Behind a vacuum furnace's flange, a power socket connects to two feedthrough pins by push-on contacts. Each of the furnace's two sockets needs a block that keeps its contacts apart and in line with the pins. Measure from the socket's back face.

- Contacts: two, 3.6 mm across, 8 mm between centres, lying from 3.5 to 21.5 mm. Their sprung leaves open to 3.75 mm across on the pins. They are already wired to the socket when the block goes over them.
- Feedthrough: 2.4 mm pins. The ceramic round them begins at 24.2 mm; it is brittle and must not be pressed.
- Metal housing round the block: 25 mm bore, earthed.
- Supply: up to 75 V DC and 30 A, with at least 1 megohm to earth.
- The connection stays fitted while the chamber is baked at 200 °C. The block is in air.
- Quantity: 120 a year for 60 furnaces, without moulds.

PEEK insulates and keeps its shape at the 200 °C bake. At 120 a year I turn the block from bar and drill it, which needs no mould.

It is a cylinder 16 mm across with two through holes of 3.9 mm, 8 mm apart. The holes are 0.3 mm wider than the contacts, so the block slips over them from the front once they are wired. They are still 0.15 mm wider than the leaves once the pins open them. Holes of 3.7 mm would slip over the contacts too, but would be 0.05 mm too narrow for the opened leaves: the contacts would jam, and pushing them on would load the ceramic. Between the holes 4.1 mm of PEEK remains, and 2.05 mm outside them. The block passes freely into the 25 mm housing.

The length is 23 mm. With one end against the socket, it covers the contacts completely and projects 1.5 mm past their open ends, so bare metal cannot touch its neighbour. The other end stops 1.2 mm short of the ceramic. PEEK expands faster above about 143 °C, so baking lengthens the block by about 23 × (50e-6 × 123 + 130e-6 × 57) = 0.3 mm, and it is never squeezed against the feedthrough.

The model, in CadQuery:

```python
"""Contact block. Keeps a socket's two contacts apart and in line with the feedthrough's pins."""

import cadquery as cq

SLIP = 0.15  # play on the diameter of what slips together
PIN_OFFSET = 4
PUSH_ON_D = 3.75  # across the contacts' leaves, opened by the pins
BLOCK_D, BLOCK_L = 16, 23  # with room to grow in bakeout, clear of the feedthrough's ceramic

POWER_PINS = [(0, PIN_OFFSET), (0, -PIN_OFFSET)]

result = (
    cq.Workplane("XY")
    .circle(BLOCK_D / 2)
    .pushPoints(POWER_PINS)
    .circle((PUSH_ON_D + SLIP) / 2)
    .extrude(BLOCK_L)
)
```
